- Resistance wire is wound round a flat steel plate, and this part keeps the hot, live turns off the plate's edge and apart from each other.
- Plate: 2 mm thick, with a straight edge. Four of these parts share a 218 mm notch along it.
- Wire: up to 1.6 mm thick, with turns 3.2 mm apart. It runs along both faces of the plate, at least 7 mm from the steel, and turns round the edge.
- Body over the wire: 22 mm thick at most, to leave air between elements.
- Load: up to 15 turns press the part onto the edge, with 40 N in each strand.
- Surface path from wire to steel: at least 8 mm.
- Wire at up to 350 °C, heated and cooled daily.
- 160,000 a year.

Cordierite C410 insulates when hot and expands little, so daily heating does not crack it. At this volume it is pressed in a steel die and fired. It is pressed nose first, so slot and grooves lie along the stroke, without undercuts.

The length is 53.5 mm. A single bar for the whole notch would bow about sixteen times as much in firing.

The nose is a half round of 9.5 mm radius. Fifteen grooves, 1.2 mm deep at 3.2 mm pitch, hold the wire's inner side 8.3 mm from the mid-plane: 7.3 mm from the plate. With 1.6 mm wire the body is 19.8 mm thick.

The slot is 2.4 mm wide, to allow for shrinkage, and flares to 7 mm at its mouth. The flare and the rounded lips make the surface path 10 mm. Thirty strands at 40 N press with 1.2 kN on 107 mm² of plate edge, or 11 MPa.

The model, in build123d:

```python
"""Saddle. The nose points along +y; the slot's floor sits on the plate's edge, and the wire holds it there."""

from build123d import *

SEAT_Y = 49
SADDLE_L = 53.5
NOSE_Y, NOSE_R, LIP, LIP_R = 48, 9.5, 8, 2.5              # 10 mm of creepage round the lip, from wire to plate
JAW, JAW_DEPTH, MOUTH = 2.4, 4, 7                         # the slot that straddles the plate
GROOVES, GROOVE_PITCH, GROOVE_R, GROOVE_FLOOR, GROOVE_TOP = 15, 3.2, 8.3, 1.2, 2.4

floor = SEAT_Y - NOSE_Y
with BuildPart() as groove:
    with BuildLine(Plane.YZ):
        Line((-LIP, GROOVE_R), (0, GROOVE_R))
        ThreePointArc((0, GROOVE_R), (GROOVE_R, 0), (0, -GROOVE_R))
        Line((0, -GROOVE_R), (-LIP, -GROOVE_R))
    with BuildSketch(Plane.XZ.offset(LIP)):
        Polygon((-GROOVE_FLOOR / 2, GROOVE_R), (GROOVE_FLOOR / 2, GROOVE_R), (GROOVE_TOP / 2, NOSE_R), (-GROOVE_TOP / 2, NOSE_R), align=None)
    sweep()
with BuildPart() as saddle:
    with BuildSketch(Plane.YZ) as section:
        Circle(NOSE_R)
        Rectangle(NOSE_R, 2 * NOSE_R, align=(Align.MAX, Align.CENTER), mode=Mode.SUBTRACT)
        Rectangle(LIP, 2 * NOSE_R, align=(Align.MAX, Align.CENTER))
        jaw = [(floor, JAW / 2), (floor - JAW_DEPTH, JAW / 2), (-LIP, MOUTH / 2)]
        Polygon(*jaw, *[(y, -z) for y, z in jaw[::-1]], align=None, mode=Mode.SUBTRACT)
        fillet(section.vertices().group_by(Axis.X)[0], LIP_R)
    extrude(amount=SADDLE_L / 2, both=True)
    with GridLocations(GROOVE_PITCH, 0, GROOVES, 1):
        add(groove.part, mode=Mode.SUBTRACT)

result = saddle.part
```
